This plate carries the motor of a screw-driven stage and takes the screw's whole thrust: 680 N either way, 1,360 N if it jams. Datum: middle of the stage's underside, on the plate's inner face.

The inner face meets an aluminium base 41 wide and 23.5 high. The base has two M5 threads, 14 deep, at ±9.25 and two 3 mm pins standing out 4 mm at ±17, all 8.5 up. Only the base touches the ground.

On the outer face sits a NEMA 23 motor, 56.4 square, centred 42.5 up. Its pilot is 38.07 x 1.6 and its four M4 screws, on a 47.14 square, reach 10 mm past its face. The pilot must line up with the pins without adjusting. The shaft is 21 long. A coupling starts 2 mm inside the inner face and needs at least 10 mm of it.

Dry indoor use, 1,200 a year.

The shaft limits the thickness: 21 − 2 − 10 leaves 9 mm at most. I take 8, milled from 6061-T6 flat bar.

The thrust acts 34 mm above the M5 screws, so 680 N bends the plate with 23 N m. Clear of screw recesses and pin holes about 30 mm of width remains, which gives 320 mm³ and 72 MPa. A jam gives 145 MPa, still below the yield of about 240.

The plate is 56.5 wide to back the motor's flange, and its lower edge is 0.2 mm off the ground. The motor's four holes are tapped M4 right through, so no nuts are needed. The two lower ones lie outside the base, and their screw tips pass beside it.

The 38.1 register is bored in one set-up with the pin holes. One pin has a 3.02 mm hole, the other a slot 3.6 long, so the pitch between pins cannot bind. The M5 heads sink 3 mm.

The part in build123d (millimetres):

```python
"""Motor plate, drawn lying flat: y is up in the stage, and the heights named _Z are measured along it."""

from build123d import *

AXIS_Z = 42.5
EDGE = 0.3  # broken edges and mouths of holes
CLEAR = {3: 3.4, 5: 5.5}  # ISO 273
REAM_STOCK, REAM_RUN_OUT = 0.2, 0.8  # a reamed hole is drilled so much smaller and deeper
CORE_PITCH = 18.5
CORE_Z = 8.5
CORE_M = 5
MOTOR_PLATE_W, MOTOR_PLATE_H, MOTOR_PLATE_T, MOTOR_PLATE_R = 56.5, 70.5, 8, 3.5
PLATE_LIFT = 0.2  # the stage lies on its base
SINK_D = 10
SINK_L = 3
DOWEL_PITCH = 34
DOWEL_D = 3
DOWEL_OUT = 4
DOWEL_PLAY = 0.02
DOWEL_SLOT_L = 3.6
PLATE_REAM_L = DOWEL_OUT + 0.5
BOLT_PITCH = 47.14
BOLT_M = 4
PILOT_D = 38.1
HIGH = (Align.CENTER, Align.CENTER, Align.MAX)
UPRIGHT = (Align.CENTER, Align.MIN)


def square(pitch):
    return [(a * pitch / 2, b * pitch / 2) for a, b in ((-1, -1), (1, -1), (1, 1), (-1, 1))]


CORES = [(side * CORE_PITCH / 2, CORE_Z) for side in (-1, 1)]
DOWELS = [(side * DOWEL_PITCH / 2, CORE_Z) for side in (-1, 1)]


def bore(d, depth, mouth=EDGE):
    """A flat-bottomed hole down from z = 0 with a chamfered mouth."""
    with BuildPart() as hole:
        Cylinder(d / 2, depth, align=HIGH)
        Cone(d / 2, d / 2 + mouth, mouth, align=HIGH)
    return hole.part


def reamed(d, depth):
    """A blind dowel hole down from z = 0."""
    with BuildPart() as hole:
        add(bore(d, depth))
        Cylinder((DOWEL_D - REAM_STOCK) / 2, depth + REAM_RUN_OUT, align=HIGH)
    return hole.part


def plate_outline(width, top, corner_r):
    with BuildSketch() as outline:
        with Locations((0, PLATE_LIFT)):
            RectangleRounded(width, top - PLATE_LIFT, corner_r, align=UPRIGHT)
    return outline.sketch


def plate_fixings(thickness):
    """Dowel slot, dowel hole and screw holes of a plate whose inner face lies on z = 0, with the metal below it."""
    width = DOWEL_D + DOWEL_PLAY
    with BuildPart() as holes:
        for grow, depth, taper in ((0, PLATE_REAM_L, 0), (2 * EDGE, EDGE, 45)):
            with BuildSketch():
                with Locations(DOWELS[1]):
                    SlotOverall(DOWEL_SLOT_L + grow, width + grow)
            extrude(amount=-depth, taper=taper)
        with Locations(DOWELS[1]):
            Cylinder((DOWEL_D - REAM_STOCK) / 2, PLATE_REAM_L + REAM_RUN_OUT, align=HIGH)
        with Locations(DOWELS[0]):
            add(reamed(width, PLATE_REAM_L))
        with Locations(*CORES):
            add(bore(CLEAR[CORE_M], thickness))
        with Locations(*[Pos(x, y, -thickness) * Rot(180, 0, 0) for x, y in CORES]):
            add(bore(SINK_D, SINK_L))
    return holes.part


outer_face = Pos(0, AXIS_Z, -MOTOR_PLATE_T) * Rot(180, 0, 0)
with BuildPart() as plate:
    extrude(plate_outline(MOTOR_PLATE_W, MOTOR_PLATE_H, MOTOR_PLATE_R), amount=-MOTOR_PLATE_T)
    chamfer(plate.edges().filter_by(Plane.XY), EDGE)
    add(plate_fixings(MOTOR_PLATE_T), mode=Mode.SUBTRACT)
    with Locations(Pos(0, AXIS_Z), outer_face):
        add(bore(PILOT_D, MOTOR_PLATE_T / 2), mode=Mode.SUBTRACT)  # register for the NEMA 23 pilot
        with Locations(*square(BOLT_PITCH)):  # NEMA 23 bolt square, tapped through
            add(bore(BOLT_M, MOTOR_PLATE_T / 2), mode=Mode.SUBTRACT)

result = plate.part
```
